A gripper's controller lies in a pocket in the body's side and needs a cover that also holds the cable connector. Heights are from the mounting face, y from the centre line.

- The side is flat over y ±19. A seam between foot and body crosses it at z 19.5.
- The board covers y ±15, z 26 to 78. Its outer face lies 0.4 mm below the side face, and its tallest part stands 5.5 mm above the board.
- A motor-driver chip of 9.7 x 4.4 mm, 1.2 mm high, at y 3.5, z 45.5, must give its heat to the cover through a soft pad 3 mm thick.
- The M8 connector's shell sits at y 0, z 71. It has an 8 mm barrel threaded M8 x 1, an inner hexagonal flange, 10 mm across flats and 2 mm high, and an outer nut, 12 mm across flats. It fits over an insert soldered to the board, so it must neither shift nor turn when the cable is pulled.
- Ten leads come out of the foot at z 15, between y −8 and 8.

400 a year, indoors.

Heat and cable pull both end in this cover, so it is metal: a tray milled from 6061-T6 flat bar and anodised.

It is 76 x 36 mm and stands 7 mm proud. The inside is 5.6 mm deep. This leaves 0.5 mm above the tallest part and a wall of 1.4 mm. A narrower bay at the lower end makes room for the leads.

A boss of 2.4 mm height faces the driver chip. The gap left there is also 2.4 mm, so the 3 mm pad is squeezed by 0.6 mm. Two ribs 10.1 mm apart flank the flats of the connector's flange and stop it turning. The barrel passes through an 8.2 mm hole, and its nut clamps the flange against the wall, so that the shell can't shift.

Two 2.5 mm dowels at y ±9, z 82 place the cover, and with it the shell over its insert. Four M2 screws sit in the corners, their heads sunk 4.5 mm. The ends slope and the corners are rounded.

The model, in CadQuery:

```python
"""Controller cover. The body's side face lies at x = -26.75 and the cover stands out toward -x; z is the height from the mounting face."""

import math
import cadquery as cq

BODY_X = 26.75
BASE_H = 19.5
LEAD_IN = 0.3
SMALL_R = 2.1
CHANNEL_Y = 8
NOTCH_FLOOR = 13
DOWEL_L = 6
DOWEL_SLIP = 2.53
LID_H, LID_Y, LID_FROM, LID_TO, LID_R, LID_CHAMFER = 7, 18, 10, 86, 4, 1.5
LID_X = -BODY_X - LID_H
LID_SLOPE, LID_SLOPE_ANGLE = 3, 30
LID_SCREWS, LID_SCREW_SINK = [(y, z) for z in (13.5, 82.5) for y in (-14.5, 14.5)], 4.5
LID_DOWELS = [(y, 82) for y in (-9, 9)]  # they place the cover, and so the connector's shell
PLUG_Z = 71
PLUG_HOLE = 8.2
PLUG_FLANGE = (10, 2)
PLUG_STANDOFF = 6
PLUG_PLAY = 0.1
PLUG_RIB = (2.5, 6)
BOARD_W = 30
BOARD_L = 52
BOARD_T = 1.6
BOARD_Z = 52
BOARD_X = -BODY_X + 2
POCKET_Y = BOARD_W / 2 + 0.5
POCKET_TOP = BOARD_Z + BOARD_L / 2 + 0.5
LID_INSIDE = BOARD_X - BOARD_T - PLUG_STANDOFF
DRIVER_AT, DRIVER = (-3.5, -6.5), (9.7, 4.4, 1.2)
PAD_T, PAD_SQUEEZE = 3, 0.6
HEAT_BOSS_X = BOARD_X - BOARD_T - DRIVER[2] - PAD_T + PAD_SQUEEZE
CAP_SEAT = (2.4, 4)  # clearance hole, counterbore
REAM_SPARE, DRILL_POINT = 0.8, 140


def panel(y0, y1, z0, z1, radius, x0, x1):
    """A plate from x0 to x1 whose corners are rounded."""
    return (
        cq.Workplane("YZ", origin=(x0, (y0 + y1) / 2, (z0 + z1) / 2))
        .rect(y1 - y0, z1 - z0)
        .extrude(x1 - x0)
        .edges("|X")
        .fillet(radius)
    )


def hole(point, profile):
    """A hole of profile (diameter, depth) that runs from the point toward -x."""
    return (
        cq.Workplane("XY", origin=point)
        .polyline([(0, 0), *[(-depth, d / 2) for d, depth in profile]])
        .close()
        .revolve(360, (0, 0), (1, 0))
    )


def mouth(d):
    return [(d + 2 * LEAD_IN, 0), (d, LEAD_IN)]


def point_length(d):
    return d / 2 / math.tan(math.radians(DRILL_POINT / 2))


def reamed(d, depth):
    drill, deep = round(d - 0.2, 1), depth + REAM_SPARE
    return mouth(d) + [(d, depth), (drill, depth), (drill, deep), (0, deep + point_length(drill))]


def lid_pocket():
    """Room for the controller's parts, with a bay for the wires between the lower screws."""
    bay, sill = NOTCH_FLOOR + 1, BASE_H - 1
    bay_y = CHANNEL_Y + 3
    room = panel(-POCKET_Y, POCKET_Y, sill, POCKET_TOP, SMALL_R, LID_INSIDE, -BODY_X)
    return (
        room.union(panel(-bay_y, bay_y, bay, BOARD_Z, SMALL_R, LID_INSIDE, -BODY_X))
        .edges(cq.selectors.BoxSelector((LID_INSIDE, -bay_y - 0.5, sill - 0.5), (-BODY_X, bay_y + 0.5, sill + 0.5)))
        .edges("|X")
        .fillet(1.5)
    )


def heat_boss():
    y, z = -DRIVER_AT[0], BOARD_Z + DRIVER_AT[1]
    return panel(
        y - DRIVER[0] / 2, y + DRIVER[0] / 2, z - DRIVER[1] / 2, z + DRIVER[1] / 2, 0.5, LID_INSIDE, HEAT_BOSS_X
    )


def plug_rib():
    """It flanks a flat of the connector's flange, so that it can't turn."""
    near, (width, length) = (PLUG_FLANGE[0] + PLUG_PLAY) / 2, PLUG_RIB
    return panel(near, near + width, PLUG_Z - length / 2, PLUG_Z + length / 2, 0.5, LID_INSIDE, HEAT_BOSS_X)


run = LID_SLOPE / math.tan(math.radians(LID_SLOPE_ANGLE))
lid = panel(-LID_Y, LID_Y, LID_FROM, LID_TO, LID_R, LID_X, -BODY_X).faces("<X").edges().chamfer(LID_CHAMFER)
for end, inward in ((LID_FROM, 1), (LID_TO, -1)):
    lid = lid.cut(
        cq.Workplane("XZ")
        .polyline([(LID_X, end), (LID_X + run, end), (LID_X, end + inward * LID_SLOPE)])
        .close()
        .extrude(LID_Y, both=True)
    )

rib = plug_rib()
lid = lid.cut(lid_pocket()).union(heat_boss()).union(rib).union(rib.mirror("XZ"))

for y, z in LID_DOWELS:
    lid = lid.cut(hole((-BODY_X, y, z), reamed(DOWEL_SLIP, DOWEL_L / 2 + 0.5)))
lid = (
    lid.copyWorkplane(cq.Workplane("ZY", origin=(LID_X, 0, 0)))
    .pushPoints([(z, y) for y, z in LID_SCREWS])
    .cboreHole(*CAP_SEAT, LID_SCREW_SINK)
)
plug_depth = LID_INSIDE - LID_X
lid = lid.cut(hole((LID_INSIDE, 0, PLUG_Z), mouth(PLUG_HOLE) + [(PLUG_HOLE, plug_depth), (0, plug_depth)]))

result = lid
```
